This is the sliding post of a projector stand. Heights are measured down from the tray's pivot bolt.

- Slides in a fixed tube with a 34 mm bore; plastic guides need about 2 mm all round
- Pivot bolt M6 at 0; tilt clamp bolt M6 at 47 mm, parallel to it
- A 4.5 mm locking point enters from one side. It must find the post at 166 mm in the lowest setting and 666 mm in the highest, in steps of 50 mm
- A fixed 4.8 mm screw enters opposite, level with the locking point. It must stop the post from turning and from leaving the tube, 0.5 mm past the highest setting
- Two lower guide shells, 25 mm long, each with a 5 mm peg at 815.5 mm, hook under the post's end 10.5 mm lower
- Loads: 126 N down on the point; 35 N m of bending where the post leaves the fixed tube

20,000 a year.

Stock S235 tube, 30 x 2 mm, leaves the 2 mm that the guides need. It is sawn to 838 mm: 12 mm above the pivot and 826 mm below.

A row of 5 mm holes at 50 mm pitch runs down one side. Eleven serve the settings; a twelfth lies above them. The point bears on 4.5 x 2 mm of wall, so 126 N gives 14 MPa.

Opposite runs a milled slot, 6 mm wide. With the 4.8 mm screw in it the post turns only about 2° either way, so the holes stay in reach of the point. The slot's lower end meets the screw 0.5 mm past the top setting.

Holes and slot leave a section modulus of about 870 mm³, so 35 N m gives 40 MPa. The price is a post that is softer in twist.

Cross holes of 6.5 mm take the tilt bolts, and 5 mm ones the pegs. Powder coat comes last.

The part in OpenSCAD (millimetres):

```openscad
// Inner tube: the sliding post. The solid's z = 0 is its lower end, 826 mm below the pivot bolt, and z points up.
// The heights named ..._z count from the floor, with the tray set at 1050 mm.

$fn = 96;

base_z = 80;
tube_h = 30;
pole_wall = 2;
plate_t = 2.5;
inner_d = 30;
inner_top = 1038;
index_d = 5;
index_pitch = 50;
top_hole_z = 910;
drop = 100;
rise = 400;  // the index holes put the top tray at 950 to 1450
overrun = 0.5;  // the stops lie this far past the end holes, well within the reach of the locking point's cone
guide_l = 25;
guide_lip = 2;
pin_d = 4.8;
pin_z = 760;  // the stop pin is a stock sheet-metal screw
keyway_w = 6;  // the inner tube's slot, in which that screw runs
pivot_z = 1026;
clamp_r = 47;
tilt_hole = 6.5;
base_top = base_z + tube_h / 2;
pole_z = base_top + plate_t;
inner_z = pole_z + drop + overrun + guide_lip;  // fully down, the guide shells' lips stand on the plate under the fixed tube
inner_l = inner_top - inner_z;
index_z = [for (i = [0 : (drop + rise) / index_pitch + 1]) top_hole_z - i * index_pitch];
guide_z = inner_z - guide_lip + guide_l / 2;
keyway_z = [pin_z - rise - overrun + (keyway_w - pin_d) / 2, pin_z + drop + keyway_w / 2];  // fully up, its lower end meets the stop pin
clamp_z = pivot_z - clamp_r;
eps = 0.1;

module tube() {
    difference() {
        cylinder(d = inner_d, h = inner_l);
        translate([0, 0, -eps])
            cylinder(r = inner_d / 2 - pole_wall, h = inner_l + 2 * eps);
    }
}

module index_holes() {
    for (z = index_z)
        translate([0, 0, z - inner_z])
            rotate([0, -90, 0])
                cylinder(d = index_d, h = inner_d);
}

// keeps the post and its tray from turning and from coming out
module keyway() {
    hull()
        for (z = keyway_z)
            translate([0, 0, z - inner_z])
                rotate([0, 90, 0])
                    cylinder(d = keyway_w, h = inner_d);
}

// for the guide shells' pegs
module guide_holes() {
    translate([0, 0, guide_z - inner_z])
        rotate([0, 90, 0])
            cylinder(d = index_d, h = 2 * inner_d, center = true);
}

module tilt_holes() {
    for (z = [pivot_z, clamp_z])
        translate([0, 0, z - inner_z])
            rotate([0, 90, 0])
                cylinder(d = tilt_hole, h = 2 * inner_d, center = true);
}

difference() {
    tube();
    index_holes();
    keyway();
    guide_holes();
    tilt_holes();
}
```
